Design the back of a blind motor, which also slides onto its wall bracket. z runs from the round end, y from the front.

The front shell ends at y 30: 160 x 41 mm, one end semicircular, wall 1.8. Posts for 2.2 mm screws stand at x ±14.2, z 138, under a circuit board ending at y 9.9, and at x ±15.2, z 30.4, under gearbox ears ending at y 28.4. Clamp both. Back up a 12 x 16 mm motor pad at x -5.7, z 85.2, y 27.8.

The bracket starts at z 36, 25.2 wide, with rails 30 wide overall from y 32.2 to 33.8. Its 14 mm latch starts at z 104, y 30.3; a 13 mm pawl reaches y 28.7, square at z 140. Allow at least 12 mm of tensioning in 3 mm steps, under 161 N toward the round end. Yearly: 50,000.

One ABS moulding closes the case and carries the slide. The back is a 2 mm plate, with a lip 1.5 mm high that centres it in the front shell.

Four wells take the screws. The two at z 138 reach down to the board and clamp it; the two at z 30.4 press on the gearbox ears. A raised seat meets the motor pad and is cored from behind.

Four pairs of hooks hold the rails, with 0.2 mm of play in depth on each side. A window under each hook lets the mould's core form the undercut straight, without side slides.

The latch lies in a groove whose floor is 2.6 mm thick. Six notches at 3 mm pitch give 15 mm of tensioning and leave 1.2 mm beneath them. They are 1.4 mm deep, so the pawl bears on 13 x 1.3 mm: 161 / 16.9 = 9.5 MPa. A ledge at z 36 stops the bracket.

The model, in build123d:

```python
"""Rear shell."""

from functools import cache
from math import cos, radians, sin, tan
from build123d import *

LENGTH, WIDTH, DEPTH = 160, 41, 32
WALL, DRAFT, FINE_DRAFT = 1.8, 1, 0.6
PLAY, LEAD_IN = 0.2, 0.3
CORNER_R = 0.9
SEAM_Y = 30  # where the front and rear shells meet
END_CHAMFER = 1
AXIS_Z = WIDTH / 2
CHANNEL_Y = 1.2
PANEL_Y = CHANNEL_Y + WALL
FLANGE_T = 1
CLEAR_D = 2.4
WELL_D = 4.6
POST_X = 14.2
SHELL_SCREW_Z = 138
WAIST_AT = (15.2, 30.4)
WAIST_SEAT_Y = 30
EAR_T = 1
LIP_H, LIP_T, WELL_WALL, WELL_FLOOR = 1.5, 1.1, 1, 1.5
BRACKET_Z = (36, 158)
RAIL_T = 1.6
HOOK_ZS, HOOK_L, HOOK_X, HOOK_Y, HOOK_T = (56, 88, 120, 150), 10, (13, 15.2, 17), DEPTH + RAIL_T + 2 * PLAY, 1.6
NOSE_X = 10
HOOK_MOUTH = 0.8
LATCH_ROOT_Z = 110
LATCH_FOOT = 6
PAWL_Z, RATCHET_PITCH, RATCHET_COUNT, RATCHET_H, PAWL_W = 140, 3, 6, 1.4, 13
TAB_R = 7
MODULE = 0.6
OUTPUT_TEETH, IDLER_TEETH = 45, 24
COMPOUND_SMALL = 17
COMPOUND_LARGE = 30
PINION_TEETH = 12
UPPER_WAY, LOWER_WAY, COMPOUND_WAY, PINION_WAY = 68.5, 178, 81, 31.5  # from each axis to the next, degrees from +x
WORM_MODULE = 0.5
WORM_PITCH_D = 5.7
WORM_WHEEL_TEETH = 35
BASE_Y = 27.4
MOTOR_D = 24.4
MOTOR_Y = 14.8
MOTOR_Z = 72.2
PAD, PAD_SQUEEZE = (12, 16, 1), 0.2
TACT = (6, 3.5, 4.3, 3.5, 4.5)
BOARD_Y = PANEL_Y + FLANGE_T + TACT[2]
BOARD_T = 1.6


def onward(start, teeth, way):
    """The axis of a gear that meshes with the one at start; teeth is the sum of both."""
    return start[0] + MODULE * teeth / 2 * cos(radians(way)), start[1] + MODULE * teeth / 2 * sin(radians(way))


OUTPUT_AT = (0, AXIS_Z)
UPPER_AT = onward(OUTPUT_AT, OUTPUT_TEETH + IDLER_TEETH, UPPER_WAY)
LOWER_AT = onward(UPPER_AT, 2 * IDLER_TEETH, LOWER_WAY)
COMPOUND_AT = onward(LOWER_AT, IDLER_TEETH + COMPOUND_SMALL, COMPOUND_WAY)
PINION_AT = onward(COMPOUND_AT, COMPOUND_LARGE + PINION_TEETH, PINION_WAY)
WORM_WHEEL_R = WORM_MODULE * WORM_WHEEL_TEETH / 2
WORM_X = PINION_AT[0] - WORM_WHEEL_R - WORM_PITCH_D / 2
PAD_AT = (WORM_X, MOTOR_Z + 13)
FROM_FOOT = (Align.CENTER, Align.MIN)


def level(y):
    """The plane at depth y, seen from the front: a sketch's x and y are x and z, and it extrudes toward the front."""
    return Plane.XZ.offset(-y)


def from_back(y, *spots):
    return [Location(Plane((x, y, z), (-1, 0, 0), (0, 1, 0))) for x, z in spots]


def pair(x, z):
    return (-x, z), (x, z)


def lean(height, draft=DRAFT):
    return height * tan(radians(draft))


def span(x0, x1, y0, y1, mode=Mode.ADD):
    """A rectangle between two values of each of the sketch's coordinates."""
    with Locations(((x0 + x1) / 2, (y0 + y1) / 2)):
        Rectangle(abs(x1 - x0), abs(y1 - y0), mode=mode)


def shape(*corners, mode=Mode.ADD):
    """A polygon in the sketch's coordinates, either way round."""
    area = sum(a[0] * b[1] - a[1] * b[0] for a, b in zip(corners, corners[1:] + corners[:1]))
    Polygon(*(corners if area > 0 else corners[::-1]), align=None, mode=mode)


def bore(d, depth, lead=LEAD_IN):
    """A hole with a lead-in at each current location."""
    CounterSinkHole(d / 2, d / 2 + lead, depth, 90)


def extrude_drafted(amount, angle=DRAFT, mode=Mode.ADD, corner=0):
    """Extrudes the last sketch along y and drafts its sides, so that it narrows away from the sketch; corner rounds all edges but the sketch's own."""
    solids, first = [], -1 if amount > 0 else 0
    for solid in extrude(amount=amount, mode=Mode.PRIVATE).solids():
        start = solid.faces().sort_by(Axis.Y)[first]
        sides = [face for face in solid.faces() if abs(face.normal_at().Y) < 0.5]
        solid = solid.draft(sides, Plane(start.center(), z_dir=(0, -amount, 0)), angle)
        solids.append(solid.fillet(corner, solid.edges() - solid.faces().sort_by(Axis.Y)[first].edges()) if corner else solid)
    add(solids, mode=mode)


def outline(inset):
    with BuildSketch() as plan:
        with Locations(OUTPUT_AT):
            Circle(WIDTH / 2 - inset)
            Rectangle(WIDTH - 2 * inset, LENGTH - AXIS_Z - inset, align=FROM_FOOT)
    return plan.sketch


def hook_windows():
    """The windows under the rail hooks, through which the mould forms them"""
    with BuildPart() as windows:
        with BuildSketch(level(SEAM_Y)):
            for side in (-1, 1):
                for z in HOOK_ZS:
                    span(side * (HOOK_X[0] - 0.3), side * (HOOK_X[1] + 0.1), z - HOOK_L / 2 - 0.3, z + HOOK_L / 2 + 0.3)
        extrude_drafted(SEAM_Y - HOOK_Y)
        with BuildSketch(Plane.YZ.offset(HOOK_X[0] - 0.2), Plane.YZ.offset(-HOOK_X[1])):  # each hook's mouth is bevelled
            with Locations(*[(HOOK_Y, z + HOOK_L / 2) for z in HOOK_ZS]):
                shape((0, 0.1), (HOOK_MOUTH, 0.1), (0, -2 * HOOK_MOUTH))
        extrude(amount=HOOK_X[1] - HOOK_X[0] + 0.2)
    return windows.part


@cache
def make_rear_shell():
    wells, board_back = pair(POST_X, SHELL_SCREW_Z), BOARD_Y + BOARD_T
    pad_y, groove_half, groove_foot = MOTOR_Y + MOTOR_D / 2 + PAD[2] - PAD_SQUEEZE, TAB_R + 0.5, LATCH_ROOT_Z - LATCH_FOOT - 0.5
    with BuildPart() as shell:
        with BuildSketch(level(SEAM_Y)):
            add(outline(0))
        extrude_drafted(SEAM_Y - DEPTH)
        chamfer(shell.edges().filter_by(Axis.Y, tolerance=3).group_by(Axis.Z)[-1], END_CHAMFER)
        fillet(shell.faces().sort_by(Axis.Y)[-1].edges(), 0.7)
        with BuildSketch(level(SEAM_Y)) as lip:  # locating lip
            add(outline(WALL + 0.1))
            fillet(lip.vertices().group_by(Axis.Y)[-1], CORNER_R)
            add(outline(WALL + 0.1 + LIP_T), mode=Mode.SUBTRACT)
        extrude_drafted(LIP_H, 2)

        with BuildSketch(level(SEAM_Y)):  # screw wells; the deep ones clamp the main board
            with Locations(*wells):
                Circle(WELL_D / 2 + WELL_WALL + lean(SEAM_Y - board_back, FINE_DRAFT))
        extrude_drafted(SEAM_Y - board_back, FINE_DRAFT)
        with BuildSketch(level(board_back + WELL_FLOOR)):
            with Locations(*wells):
                Circle(WELL_D / 2)
        extrude_drafted(board_back + WELL_FLOOR - DEPTH, -FINE_DRAFT, Mode.SUBTRACT)
        with BuildSketch(level(SEAM_Y)):
            with Locations(*pair(*WAIST_AT)):
                Circle(WELL_D / 2 + WELL_WALL)
        extrude_drafted(SEAM_Y - BASE_Y - EAR_T)
        with BuildSketch(level(WAIST_SEAT_Y)):
            with Locations(*pair(*WAIST_AT)):
                Circle(WELL_D / 2)
        extrude_drafted(WAIST_SEAT_Y - DEPTH, -DRAFT, Mode.SUBTRACT)
        with Locations(*from_back(board_back + WELL_FLOOR, *wells), *from_back(WAIST_SEAT_Y, *pair(*WAIST_AT))):
            bore(CLEAR_D, 2, 0.1)

        with BuildSketch(level(SEAM_Y)):  # seat of the motor's rear pad, cored from behind
            with Locations(PAD_AT):
                RectangleRounded(PAD[0] + 2, PAD[1] + 2, 2)
        extrude_drafted(SEAM_Y - pad_y)
        with BuildSketch(level(DEPTH)):
            with Locations(PAD_AT):
                RectangleRounded(PAD[0] + 2 - 2 * WALL, PAD[1] + 2 - 2 * WALL, 0.6)
        extrude_drafted(DEPTH - pad_y - WALL, mode=Mode.SUBTRACT)

        with BuildSketch(level(SEAM_Y)):  # the groove that the latch lies in, with its ratchet
            span(-groove_half - WALL, groove_half + WALL, groove_foot - WALL, LENGTH - WALL - 0.1)
        extrude_drafted(RATCHET_H + 1.2)
        with BuildSketch(level(SEAM_Y)):
            span(-groove_half, groove_half, groove_foot, LENGTH + 1)
        extrude_drafted(SEAM_Y - DEPTH, -DRAFT, Mode.SUBTRACT)
        with BuildSketch(Plane.YZ):
            with Locations(*[(SEAM_Y, PAWL_Z + 0.05 + k * RATCHET_PITCH) for k in range(RATCHET_COUNT)]):
                shape((0, 0), (-RATCHET_H, 0), (-RATCHET_H, -0.6), (0, -2))
        extrude(amount=PAWL_W / 2 + 2 * PLAY, both=True, mode=Mode.SUBTRACT)

        with BuildSketch(level(DEPTH)):  # rail hooks, and the ledge that the bracket's end stops on
            for side in (-1, 1):
                for z in HOOK_ZS:
                    inner, outer, low, high = side * HOOK_X[0], side * HOOK_X[2], z - HOOK_L / 2, z + HOOK_L / 2
                    shape((inner, low), (outer, low), (outer, high), (inner + side * HOOK_MOUTH, high), (inner, high - 2 * HOOK_MOUTH))
            span(-NOSE_X, NOSE_X, BRACKET_Z[0] - WALL, BRACKET_Z[0])
        extrude_drafted(DEPTH - HOOK_Y - HOOK_T)
        add(hook_windows(), mode=Mode.SUBTRACT)
    return shell.part


result = make_rear_shell()
```
